Behind a robot's charging contacts, current has to get from a copper strip on the front of a plastic carrier to a ring cable lug at its back. The carrier is 15 mm thick there, with 8 mm holes, and an M4 countersunk screw passes through each hole from strip to nut. Design the conductor that fills the space round the screw. It carries 30 A at 48 V and must keep the joint tight even if the plastic creeps. The lug's ring is 9 mm across. Each robot has four such holes, two of them with a lug, so 600 pieces a year, in dry indoor air.

If the screw squeezed the plastic, the joint would loosen as the plastic crept. So the clamping force goes through metal only: strip, sleeve, lug and nut. The sleeve's body is 15.2 mm long, 0.2 mm more than the carrier is thick, and its end meets the strip directly. With both at a bare 15 mm, a carrier 0.1 mm too thick would stand proud of the sleeve, and the screw would squeeze plastic first. The body is turned to ±0.05 mm, and the carrier's designer is asked to hold its thickness to ±0.1 mm. The shortest body, 15.15 mm, is then still longer than the thickest carrier, 15.1 mm. The carrier has 0.35 mm of play at most, which does the joint no harm.

Free-machining brass turns quickly and conducts well enough. With 7.9 mm outside and a 4.5 mm bore for the screw, the section is 33 mm², so 30 A is 0.9 A/mm².

A flange 10 mm across and 1.8 mm thick at the back overlaps the hole by 1 mm all round. It traps the carrier between itself and the strip, and gives the lug a broad flat seat. The front edge has a 0.3 mm chamfer to enter the hole.

CAD program (CadQuery, mm):

```python
"""Contact sleeve. Strip, sleeve and lug are clamped metal to metal; the carrier only lies between strip and flange"""

import cadquery as cq

CLEAR = {3: 3.4, 4: 4.5, 5: 5.5, 6: 6.6, 8: 9, 10: 11}  # clearance holes
CARRIER = (124, 52, 11)
CARRIER_BOSS = (94, 42, 4)
CONTACT_D = 8
CONTACT_FLANGE = (10, 2)  # its thickness includes the play
CARRIER_PLAY = 0.2  # the body is so much longer than the carrier is thick; turned to +-0.05


def turned(profile):
    """A body of revolution about z, from (radius, z) points."""
    return cq.Workplane("XZ").polyline(profile).close().revolve(360, (0, 0), (0, 1))


a, b, (d, t), end = CLEAR[4] / 2, CONTACT_D / 2 - 0.05, CONTACT_FLANGE, CARRIER[2] + CARRIER_BOSS[2]

result = turned([(a, -t), (d / 2, -t), (d / 2, -CARRIER_PLAY), (b, -CARRIER_PLAY), (b, end - 0.3), (b - 0.3, end), (a, end)])
```
